The back of a prosthetic knee's calf needs a removable cover, 200 a year. Measured from the knee axis, its outside continues the side covers: 38.5 mm back at 194 below, 40 at 160, 38 at 87 and 32.5 at 60. The side covers end on a line drawn from 18.5 mm back at 200 below to 33 at 99 below and 29 at 62 below, its bend rounded to a radius of 100 mm; that puts their edge 19.4 mm back at the foot and 32.2 at 99 below. M3 threads in the frame, 18 mm back, lie at ±15 across, 78.5 below, and ±9 across, 166 below; tabs 2.5 mm thick cover them. A battery, centred 111.5 below, ends 20.6 mm back and carries a 4 mm foam pad to be squeezed by a quarter. The cover also holds a stick-on keypad, 16 x 28 x 1 mm, centred 120 below, with a plug that passes 8 mm, and an M8 charging socket with a 10.2 mm flange, 181 below. It meets rain and knocks.

The cover is a curved shell with bosses inside, in small numbers, so I print it in PA12 powder and need no mould. The wall is 2.6 mm, with a 0.4 mm gap to the side covers.

Four bosses reach in to the tabs, so each M3 screw clamps cover, tab and frame together. The heads sit in 6.2 mm wells, 24 mm back from the axis, out of the way of clothes.

Two ribs, 2 mm thick and 30 mm high, end 23.6 mm back. They press the 4 mm foam to 3 mm and so hold the battery without a strap.

The keypad lies in a recess with 0.3 mm of play; a thicker patch behind it makes up for the depth, and an 8 mm hole passes its plug. The charging socket gets a flat wall 3 mm thick with an 8.2 mm hole, at the bottom of an 11.5 mm well that takes its flange.

The model, in CadQuery:

```python
"""Knee rear cover."""

import math
import cadquery as cq

SIDES = (1, -1)  # outer (lateral) and inner (medial)
CLEAR = {2: 2.2, 2.5: 2.7, 3: 3.4, 5: 5.5, 6: 6.6, 8: 9}


def leg(hypotenuse, other):
    return math.sqrt(hypotenuse**2 - other**2)


SEAM = 0.4  # gap between covers
FRAME_X = 18
WEB_BACK = -2
KNEE_PACK, KNEE_PACK_Z = (37, 18.6, 53), -111.5  # two 18500 cells
FOAM_PAD = (24, 36, 4, 3)
REAR_SCREWS = [(s * y, z) for s in SIDES for y, z in ((15, -78.5), (9, -166))]
HEAD_R, HEAD_W, KNEE_WALL, KNEE_N = 40, 37, 2.6, 4
KNEE_ROWS = [(-194, -38.5, 26, 27.5), (-160, -40, 29.5, 29.5), (-120, -38.5, 32.5, 32.5), (-87, -38, 34, 35), (-60, -32.5, 34.5, 35.5), (-39, -27, 35.5, 35.5), (-24, -31, 37.2, 36.2), (-11, -38, 39, 36.8)]
REAR_SEAM, REAR_SEAM_R = [(-60, -62), (-60, -200), (-18.5, -200), (-33, -99), (-29, -62)], 100
TAB_T = 2.5
REAR_SCREW_X = -24
KEYPAD, KEYPAD_HOLE, KNEE_KEYPAD_AT, JACK_AT, JACK_WALL = (16, 28, 1), 8, (-37.6, 0, -120), (-38, 0, -181), 3


def section(z, back, front, half, power):
    """A full oval at a height: half wide in y, from back to front in x. A power of 2 is an ellipse, 6 nearly square."""
    mid = (back + front) / 2
    edges = []
    for rise in (front - mid, back - mid):
        turns = [k * math.pi / 200 for k in range(201)]
        fine = [
            cq.Vector(
                mid + rise * (math.sin(t) ** (2 / power) if 0 < k < 200 else 0),
                half * math.copysign(abs(math.cos(t)) ** (2 / power), math.cos(t)),
                z,
            )
            for k, t in enumerate(turns)
        ]
        run = [0]
        for a, b in zip(fine, fine[1:]):
            run.append(run[-1] + (b - a).Length)
        points = [fine[0]]
        for k in range(1, 12):
            s = run[-1] * k / 12
            i = max(j for j in range(200) if run[j] <= s)
            points.append(fine[i] + (fine[i + 1] - fine[i]) * ((s - run[i]) / (run[i + 1] - run[i])))
        points.append(fine[-1])
        speed = math.copysign(run[-1] / 12, rise)
        ways = [cq.Vector(speed, 0, 0), cq.Vector(-speed, 0, 0)]
        edges.append(cq.Edge.makeSpline(points, tangents=ways, parameters=list(range(13)), scale=False))
    return cq.Wire.assembleEdges(edges)


def even(rows, count):
    """Rows at even steps, on curves that pass through the given ones and never overshoot them."""
    steps = [math.hypot(b[0] - a[0], max(abs(v - u) for u, v in zip(a[1:5], b[1:5]))) for a, b in zip(rows, rows[1:])]
    rates = [[(v - u) / h for u, v in zip(a, b)] for a, b, h in zip(rows, rows[1:], steps)]
    slopes = [rates[0], *([2 * p * q / (p + q) if p * q > 0 else 0 for p, q in zip(a, b)] for a, b in zip(rates, rates[1:])), rates[-1]]
    out = []
    for i in range(count):
        s, k = i * sum(steps) / (count - 1), 0
        while k < len(steps) - 1 and s > steps[k]:
            s, k = s - steps[k], k + 1
        t, h = s / steps[k], steps[k]
        out.append([(1 + 2 * t) * (1 - t) ** 2 * a + t * (1 - t) ** 2 * h * p + t * t * (3 - 2 * t) * b + t * t * (t - 1) * h * q for a, b, p, q in zip(rows[k], rows[k + 1], slopes[k], slopes[k + 1])])
    return out


def upright(rows, count):
    """A smooth solid through rows (height, back, front, half width, power)."""
    return cq.Workplane(obj=cq.Solid.makeLoft([section(*row) for row in even(rows, count)]))


def inset(rows, wall, n):
    return [(z, back + wall, front - wall, half - wall, n) for z, back, front, half in rows]


def knee_form(wall=0):
    r, w = HEAD_R - wall, HEAD_W - wall
    head = [(z := r * math.sin(math.radians(a)), -leg(r, z), leg(r, z), w * (1 - (z / r) ** 4) ** 0.25, KNEE_N - a / 80) for a in (3, 18, 33, 48, 62, 74, 83)]
    shin = inset(KNEE_ROWS, wall, KNEE_N)
    return upright([(shin[0][0] + wall, *shin[0][1:]), *shin[1:], *head], 38)


def across(x):
    """A workplane across the x axis, drawn on in (y, z)."""
    return cq.Workplane("YZ", origin=(x, 0, 0))


keypad = cq.Plane(origin=KNEE_KEYPAD_AT, xDir=(0, 1, 0), normal=(-1, 0, 0))


def keypad_block(grow, low, high):
    return (
        cq.Workplane(keypad)
        .workplane(offset=low)
        .rect(KEYPAD[0] + 2 * grow, KEYPAD[1] + 2 * grow)
        .extrude(high - low)
        .edges("|X")
        .fillet(4 + grow)
    )


foam = WEB_BACK - KNEE_PACK[1] - 0.75 * FOAM_PAD[2]

rear = (
    cq.Workplane("XZ")
    .polyline(REAR_SEAM)
    .close()
    .offset2D(-SEAM, "intersection")
    .extrude(50, both=True)
    .edges(cq.selectors.NearestToPointSelector((-33, 0, -99)))
    .fillet(REAR_SEAM_R + SEAM)
)

# Screw posts, battery ribs, jack boss and keypad backing
inside = (
    across(-50)
    .pushPoints(REAR_SCREWS)
    .circle(4.5)
    .extrude(50 - FRAME_X - TAB_T)
    .union(across(-50).pushPoints([(s * 9, KNEE_PACK_Z) for s in SIDES]).rect(2, 30).extrude(50 + foam))
    .union(across(-50).pushPoints([JACK_AT[1:]]).circle(8).extrude(50 + JACK_AT[0] + JACK_WALL))
    .union(keypad_block(2.5, -2.5, 6))
    .intersect(knee_form(KNEE_WALL / 2))
)

cover = knee_form().cut(knee_form(KNEE_WALL)).intersect(rear).union(inside)

# The keypad's recess and the hole for its tail and plug
cover = cover.cut(keypad_block(0.3, 0, 6)).cut(
    cq.Workplane(keypad).workplane(offset=-6).circle(KEYPAD_HOLE / 2).extrude(7)
)

# Screw holes, with room for the heads
cover = cover.cut(across(REAR_SCREW_X).pushPoints(REAR_SCREWS).circle(6.2 / 2).extrude(-20)).cut(
    across(REAR_SCREW_X).pushPoints(REAR_SCREWS).circle(CLEAR[3] / 2).extrude(4)
)

# Jack
cover = cover.cut(across(JACK_AT[0]).pushPoints([JACK_AT[1:]]).circle(11.5 / 2).extrude(-5)).cut(
    across(JACK_AT[0]).pushPoints([JACK_AT[1:]]).circle(8.2 / 2).extrude(4)
)

result = cover
```
